Eight upright heat-pipe legs must give 130 W to ducted air. Origin: middle of the legs, at the height where they become straight; z points to their free ends.
- Legs: 6 mm across, at x = ±32.5, y = 24, 8 and -8 mm, and at x = ±31.8, y = -24 mm. They are straight to z = 89 mm or more; one leg of each pair has its last 10 mm pinched. They must not be heated much above 140 °C.
- Air: 14 l/s at 35 °C, flowing along y, with at most 60 Pa of pressure drop.
- Two screws lie below the origin plane at (±40, -25.6) mm. A 6 mm screwdriver blade has to reach them from the free ends.
- Room: x within ±55 mm, y within ±39 mm.
- Mass: 400 g at most.
- Quantity: 50,000 a year, from one tool.

Surface, pressure drop and mass pull against each other here. I use 57 fins of 0.3 mm aluminium 1050, 100 x 70 mm, at 1.4 mm pitch. That gives 0.76 m² and about 320 g. The 1.1 mm gaps cost about 30 Pa in friction; the legs add some, to be tested.

Soldering would need heat near the pipes' limit and plated fins, so the fins are pressed on. Their holes are 5.92 mm, 0.08 mm tight on the legs. Each hole has a drawn collar that reaches to the next fin, which sets the pitch and adds contact area. Collars point toward the free ends, so a leg enters at the flared root.

Folded flanges on the two 70 mm edges lock each fin to its neighbour, two locks an edge, and leave the sides open along y. Two 7.5 mm holes let the screwdriver through. All fins share one outline, so one progressive die makes them. The last fin's sheet stops at 78.7 mm, just short of the pinches; its collars run on to 79.8 mm.

The part in CadQuery (millimetres):

```python
"""Fin stack. z = 0 is the first fin's face, in the brief's origin plane.

The stack runs toward -z, to the legs' free ends: z points the opposite way to the brief's.
"""

import math
import cadquery as cq

SCREW_PITCH = 80                # LGA2011 square loading frame: four M4 x 0.7 posts
PIPE_D = 6
PIPE_PITCH = 6.4
LEG_X = (32.5, 32.5, 32.5, 31.8)    # the last pair stands closer together and clears the screwdriver's way
LEG_PITCH = 16
PIPE_Y = [(1.5 - i) * PIPE_PITCH for i in range(4)]
LEG_Y = [PIPE_Y[0] - i * LEG_PITCH for i in range(4)]
FIN_X, FIN_Y, FIN_T, FIN_PITCH, FIN_COUNT = 100, 70, 0.3, 1.4, 57
COLLAR_D = PIPE_D - 0.08        # the collars are pressed onto the legs and grip them without solder
STACK_Y = sum(LEG_Y) / 4        # the stack is centred on the legs
ZIP_Y, ZIP_W, LOCK_W, LOCK_SLIT = (-23.2, 19), 7.4, 1.4, 0.4
NOTCH_Y, NOTCH_W, NOTCH_DEPTH, NOTCH_R = 26.2, 1.8, 2, 0.8
NICK_Y, NICK = (-14.6, 10), 0.4
DRIVER_HOLE = 7.5               # in line with each of the two covered screws; passes a No. 2 screwdriver or a 1/4 inch bit
CORNERS = [(sx * SCREW_PITCH / 2, sy * SCREW_PITCH / 2) for sx, sy in ((1, 1), (-1, -1), (-1, 1), (1, -1))]
LEGS = [(side * x, y - STACK_Y) for side in (-1, 1) for x, y in zip(LEG_X, LEG_Y)]
DRIVER_HOLES = [(x, y - STACK_Y) for x, y in CORNERS if y < 0]
# Each lock is a tongue between two flanges; the die forms the tongue's hooks, which are not drawn
ZIP_SPANS = [(y + a, y + b) for y in ZIP_Y for a, b in (
    (-ZIP_W / 2, -LOCK_W / 2 - LOCK_SLIT), (-LOCK_W / 2, LOCK_W / 2), (LOCK_W / 2 + LOCK_SLIT, ZIP_W / 2))]


def fin_outline():
    """Corners (x, y, radius): each short edge has two nicks and a round-ended notch."""
    x, r = FIN_X / 2, NOTCH_W / 2
    edge = [(x, -FIN_Y / 2, 0)]
    for y in NICK_Y:
        edge += [(x, y - NICK, 0), (x - NICK, y, 0), (x, y + NICK, 0)]
    edge += [(x, NOTCH_Y - r, 0), (x - NOTCH_DEPTH, NOTCH_Y - r, NOTCH_R), (x - NOTCH_DEPTH, NOTCH_Y + r, NOTCH_R),
             (x, NOTCH_Y + r, 0), (x, FIN_Y / 2, 0)]
    return edge + [(-x, y, r) for x, y, r in reversed(edge)]


fin = (
    cq.Workplane("XY")
    .polyline([p[:2] for p in fin_outline()]).close()
    .pushPoints(LEGS).circle(COLLAR_D / 2)
    .pushPoints(DRIVER_HOLES).circle(DRIVER_HOLE / 2)
    .extrude(-FIN_T)
    .edges("|Z").filter(lambda e: math.isclose(abs(e.Center().x), FIN_X / 2 - NOTCH_DEPTH))
    .fillet(NOTCH_R)
)
fins = cq.Workplane(obj=cq.Compound.makeCompound(
    [fin.val().moved(cq.Location((0, 0, -i * FIN_PITCH))) for i in range(FIN_COUNT)]))

# Collars reach from each fin to the next, toward the legs' free ends, so that a leg enters at their flared root
# The zipper flanges are folded the same way
folds = cq.Workplane("XY").pushPoints(LEGS).circle(COLLAR_D / 2 + FIN_T).circle(COLLAR_D / 2)
for y0, y1 in ZIP_SPANS:
    folds = folds.pushPoints([(side * (FIN_X - FIN_T) / 2, (y0 + y1) / 2) for side in (-1, 1)]).rect(FIN_T, y1 - y0)
folds = folds.extrude(-FIN_COUNT * FIN_PITCH)

result = folds.union(fins)
```
